- Steers a city bicycle and carries its grips, brake levers and gear shifter. The rider sits upright.
- Datum: the centre of the stem clamp.
- Clamp: 22 mm bore, 32 mm wide, gripping a straight length.
- Controls: the levers and shifter also have 22 mm bores and slide on from the ends. They need 164 mm of straight bar from the right end and 136 mm from the left.
- Rubber grips: 21 mm bore, stretched on; 85 mm long on the right and 118 mm on the left.
- Overall width with grips: at most 660 mm.
- Load: 250 N from each hand, in any direction.
- Always outdoors.
- Yearly need: 20,000.

The clamp and the controls have 22 mm bores and the grips stretch to fit, so one plain tube serves from end to end. I choose S355, 22 x 2 mm, bent cold on a 60 mm radius and painted.

The bar is 580 mm wide. From a straight middle it rises 14 mm, then sweeps back 12 degrees, which turns the grips towards an upright rider's hands. The ends finish 46 mm behind the clamp and 10 mm above it. The bends leave about 76 mm straight in the middle for the 32 mm clamp, and about 174 mm at each end, enough for the 164 mm of controls on the right.

The right hand has the longer lever, 232 mm from the clamp's edge. That gives 250 N × 232 mm = 58 N m, or 100 MPa on a modulus of 577 mm³, well under the 355 MPa yield.

The model, in FreeCAD:

```python
"""Handlebar."""

import FreeCAD as App
import Part
from FreeCAD import Vector
import math


def both_sides(half):
    """The corners of a symmetric bent rod, from those of its left half."""
    return [*half, *((x, -y, z) for x, y, z in reversed(half))]


THICK_WALL = 2
BAR_D = 22
BAR_BEND = 60
BAR_PATH = both_sides([(-46, 290, 10), (-8, 112, 14), (0, 45, 0)])

corners = [Vector(*p) for p in BAR_PATH]

# Straights, and an arc at each corner
edges = []
last = corners[0]
for before, corner, after in zip(corners, corners[1:], corners[2:]):
    u = (before - corner).normalize()
    v = (after - corner).normalize()
    half_angle = u.getAngle(v) / 2
    setback = BAR_BEND / math.tan(half_angle)
    arc_start = corner + u * setback
    arc_end = corner + v * setback
    arc_middle = corner + (u + v).normalize() * (BAR_BEND / math.sin(half_angle) - BAR_BEND)
    edges.append(Part.LineSegment(last, arc_start).toShape())
    edges.append(Part.Arc(arc_start, arc_middle, arc_end).toShape())
    last = arc_end
edges.append(Part.LineSegment(last, corners[-1]).toShape())
centre_line = Part.Wire(edges)


def rod(radius):
    """A solid round rod along the centre line."""
    profile = Part.Wire(Part.makeCircle(radius, corners[0], corners[1] - corners[0]))
    return centre_line.makePipeShell([profile], True, False)


result = rod(BAR_D / 2).cut(rod(BAR_D / 2 - THICK_WALL))

Part.show(result)
```
